This part carries a robotic mower's wheel shaft and gear case, and closes the round opening in the chassis through which they enter. Sizes run along the wheel axis from the chassis's collar face, outward positive.

- Collar: 59.8 mm opening, 68 mm outside; four screws 4.8 mm at (±30, ±30) mm.
- Gear case: 46 mm round, end face at -8 mm; three M3 tie screws on a 25 mm radius at 90°, 210° and 330°, each in an ear of 4 mm radius.
- Shaft bearings 12 × 28 × 8 mm: at -5 to +3 and +18 to +26 mm. The inner one goes in from the gear side, the outer one from outside.
- Shaft seal 12 × 30 × 7 mm, outside the bearings.
- A washer turns with the wheel from +38 mm.
- Loads: 270 N across the shaft at +52 mm; 8 N m gear reaction.
- Wet grass outside, a dry room inside.
- 40,000 a year.

One piece has to align two bearings, a seal and a gear case, so I mould it in glass-filled PA6 with every seat on one axis. A 4 mm flange, 74 mm square, lies on the collar. An O-ring groove in its face seals the joint, and a 59 mm spigot leads it into the opening.

The bearing bores meet at an inner shoulder, so one core draws out each way. Each bearing seat is cylindrical for 7.5 mm and then opens toward its mouth. The seal sits at the end of the nose, which stops at +35 mm, 3 mm short of the washer.

The wheel load makes 270 × 52 = 14 N m at the flange. That is about 5 MPa in the nose and 117 N on each of two screws. Six ribs of 2.8 mm brace the nose to the flange. Three interrupted arcs centre the gear case and leave room for its screw ears. The tie screws go into brass inserts in bosses, since they may be undone for service.

The model, in build123d:

```python
"""Drive bracket. z runs outward along the wheel axis; the collar's face, from which the brief measures, lies at z = 178."""

import math
from functools import cache
from build123d import *

SIDES = (-1, 1)
LARGE = (4.8, 16, 3.8, 5.3, 10)
LAND = 7.5  # the longest bore that is moulded without draft
PRESS = 0.08
CORNER_R = 1.5
ROOT_R = 0.8
STAGES = 3
GEAR_W = 7
CARRIER_T = 5
END_PLAY = 0.2
STAGE = GEAR_W + CARRIER_T + 2 * END_PLAY
RING_Y = (170 - STAGES * STAGE, 170)
RING_D = 46
TIE_R = 25
TIE_EAR = 4
COLLAR_Y = 178
SPIGOT_D = 59
BRACKET = 74
BRACKET_T = 4
BRACKET_SCREW = 30
O_RING = (62, 1.5)
NOSE_Y, NOSE_D, SHAFT_BEARING, BEARING_Y, LIP_SEAL = 213, 36, (12, 28, 8), (173, 196), (30, 7)  # 6001 bearings


def winding(corners):
    return math.copysign(1, sum(a[0] * b[1] - b[0] * a[1] for a, b in zip(corners, corners[1:] + corners[:1])))


def grown(corners, by, z=0.0):
    """The corners (x, y) or (x, y, radius) of a polygon that is grown all round: each as its point and its radius."""
    points, hand, moved = [Vector(c[0], c[1], z) for c in corners], winding(corners), []
    for k, (corner, point) in enumerate(zip(corners, points)):
        a, b = (point - points[k - 1]).normalized(), (points[(k + 1) % len(points)] - point).normalized()
        r = max(corner[2] + by * hand * math.copysign(1, a.cross(b).Z), 0.3) if len(corner) > 2 and corner[2] else 0
        moved.append((point + Vector(a.Y + b.Y, -a.X - b.X) * (by * hand / (1 + a.dot(b))), r))
    return moved


def outline(corners, z=0.0, grow=0.0):
    """A polygon at height z with rounded corners, grown all round by grow."""
    points, marks = [Vector(c[0], c[1], z) for c in corners], []
    for k, (point, r) in enumerate(grown(corners, grow, z)):
        a, b = (points[k] - points[k - 1]).normalized(), (points[(k + 1) % len(points)] - points[k]).normalized()
        half = math.acos(max(-1, min(1, a.dot(b)))) / 2
        marks.append((point - a * r * math.tan(half), point + (b - a).normalized() * r * (1 / math.cos(half) - 1), point + b * r * math.tan(half)) if r else (point,))
    edges = []
    for mark, following in zip(marks, marks[1:] + marks[:1]):
        if len(mark) == 3:
            edges.append(Edge.make_three_point_arc(*mark))
        if (following[0] - mark[-1]).length > 1e-5:
            edges.append(Edge.make_line(mark[-1], following[0]))
    face = Face(Wire(edges))
    return face if winding(corners) > 0 else -face


def section(corners, y=0.0, grow=0.0):
    """The same in side view: corners are (x, z), or (radius, z) for a revolve."""
    return Plane.XZ * outline(corners, -y, grow)


def oblong(x0, x1, y0, y1, r=0):
    return [(x0, y0, r), (x1, y0, r), (x1, y1, r), (x0, y1, r)]


def slope(degrees):
    return math.tan(math.radians(degrees))


def polar(r, degrees):
    return r * math.cos(math.radians(degrees)), r * math.sin(math.radians(degrees))


def drafted(corners, z0, z1, draft=1.0, grow=0.0):
    """The outline at z0, drawn to z1 with its walls leaning in by draft."""
    return Solid.make_loft([outline(corners, z0, grow).outer_wire(), outline(corners, z1, grow - abs(z1 - z0) * slope(draft)).outer_wire()], ruled=True)


def across(corners, y0, y1, grow=0.0):
    """A side view drawn from y0 to y1."""
    return Solid.extrude(section(corners, y0, grow), (0, y1 - y0, 0))


def post(d, z0, z1, draft=1.0, at=(0, 0)):
    """A boss or a cored hole: d across at z0, narrowing toward z1."""
    place = Plane((*at, z0), x_dir=(1, 0, 0), z_dir=(0, 0, math.copysign(1, z1 - z0)))
    if not draft:
        return Solid.make_cylinder(d / 2, abs(z1 - z0), place)
    return Solid.make_cone(d / 2, d / 2 - abs(z1 - z0) * slope(draft), abs(z1 - z0), place)


def seat_bore(d, mouth, floor, at=(0, 0), draft=0.8):
    """A moulded seat: it grips over the land next to its floor, and opens toward its mouth."""
    land = floor - math.copysign(LAND, floor - mouth)
    return [post(d, land, floor, 0, at), post(d, land, mouth, -draft, at)]


def rib(a, b, z0, z1, root=2.0, draft=0.5):
    """A rib from a to b in plan that stands on z0 and ends at z1."""
    along, rise = Vector(b[0] - a[0], b[1] - a[1]), Vector(0, 0, z1 - z0)
    side, lean = along.cross(rise).normalized(), rise.length * slope(draft)
    foot = Plane(Vector(a[0], a[1], z0) - side * (root / 2), x_dir=along, z_dir=side)
    return Solid.make_wedge(along.length, rise.length, root, lean, lean, along.length - lean, root - lean, foot)


def sharp_edges(part, way, keep=lambda edge: True):
    """The edges of a part's inside corners (way 1) or outside corners (way -1), of 25 degrees or more."""
    sides = {}
    for face in part.faces():
        for edge in face.edges():
            sides.setdefault(edge, []).append((face, edge))
    found = ShapeList()
    for (a, edge), (b, _) in (pair for pair in sides.values() if len(pair) == 2):
        if keep(edge) and way * b.normal_at(edge @ 0.5).cross(a.normal_at(edge @ 0.5)).dot(edge % 0.5) > math.sin(math.radians(25)):
            found.append(edge)
    return found


def inside_corners(part, keep=lambda edge: True):
    return sharp_edges(part, 1, keep)


def level(*heights):
    """Picks the edges that lie level at one of these heights."""
    return lambda edge: any(all(abs((edge @ t).Z - z) < 0.01 for t in (0, 0.4, 1)) for z in heights)


def domed(solid, z, r):
    """A body or a pocket with the edges of its end at height z rounded."""
    return solid.fillet(r, solid.edges().filter_by(level(z)))


def spaced(r, count, first=0):
    return [polar(r, first + 360 * k / count) for k in range(count)]


def seal_groove(size, face, way):
    """The groove for an O-ring in a face; it leaves the cord squeezed by 22%."""
    bore, cord = size
    return Solid.revolve(section(oblong(bore / 2 - 0.2, bore / 2 + cord + 0.4, *sorted((face, face + way * 0.78 * cord)))), 360, Axis.Z)


def clearances(screw, points, z0, z1):
    return [post(screw[3], z0, z1, 0, p[:2]) for p in points]


def bracket_screws():
    return [(a * BRACKET_SCREW, b * BRACKET_SCREW) for a in SIDES for b in SIDES]


TIE_SCREWS = spaced(TIE_R, 3, 90)


def ring_lip(z0, z1):
    """Three arcs that centre the ring gear, with its ears between them."""
    lip = post(RING_D + 4.4, z0, z1, 1) - post(RING_D + 0.1, z0, z1, -1)
    return lip.cut(*[post(2 * TIE_EAR + 5, z0, z1, -1, p) for p in TIE_SCREWS])


@cache
def make_drive_bracket():
    """Flange, spigot and nose; the nose holds both bearings and the lip seal."""
    face, top = RING_Y[1], COLLAR_Y + BRACKET_T
    (_, seat, width), (seal_d, seal_w) = SHAFT_BEARING, LIP_SEAL
    with BuildPart() as bracket:
        add([drafted(oblong(-BRACKET / 2, BRACKET / 2, -BRACKET / 2, BRACKET / 2, 7), COLLAR_Y, top), post(SPIGOT_D, COLLAR_Y, face), ring_lip(face, face - 2)])
        add(domed(post(SPIGOT_D - 6, top, face + 3), face + 3, CORNER_R), mode=Mode.SUBTRACT)
        add(post(NOSE_D, face + 2, NOSE_Y, 0.8))
        fillet(inside_corners(bracket.part, level(face + 3)), CORNER_R)
        gusset = rib((16, 0), (33, 0), face + 2, NOSE_Y - 8, 2.8) & across([(10, face + 2), (26, face + 2), (28, COLLAR_Y + 1), (35, top - 1), (15, NOSE_Y - 7), (10, NOSE_Y - 7)], -3, 3)
        with PolarLocations(0, 6):
            add(gusset)
        fillet(inside_corners(bracket.part, lambda e: e.center().Z > face + 1 and not level(COLLAR_Y)(e)), ROOT_R)
        add([post(8, face + 2, top - 0.5, 1, p) for p in TIE_SCREWS])
        add([*seat_bore(seat - PRESS, face, BEARING_Y[0] + width, draft=4), *seat_bore(seat - PRESS, NOSE_Y - seal_w, BEARING_Y[1], draft=10), post(seal_d - 0.1, NOSE_Y - seal_w, NOSE_Y, -1.2)], mode=Mode.SUBTRACT)
        add(post(seat - 1.6, BEARING_Y[1], BEARING_Y[0] + width, 1.5), mode=Mode.SUBTRACT)
        add([post(4, face, face + 6, 0, p) for p in TIE_SCREWS] + [post(3.4, face + 6, face + 9, 2, p) for p in TIE_SCREWS] + clearances(LARGE, bracket_screws(), COLLAR_Y, top), mode=Mode.SUBTRACT)
        add(seal_groove(O_RING, COLLAR_Y, 1), mode=Mode.SUBTRACT)
    return bracket.part


result = make_drive_bracket()
```
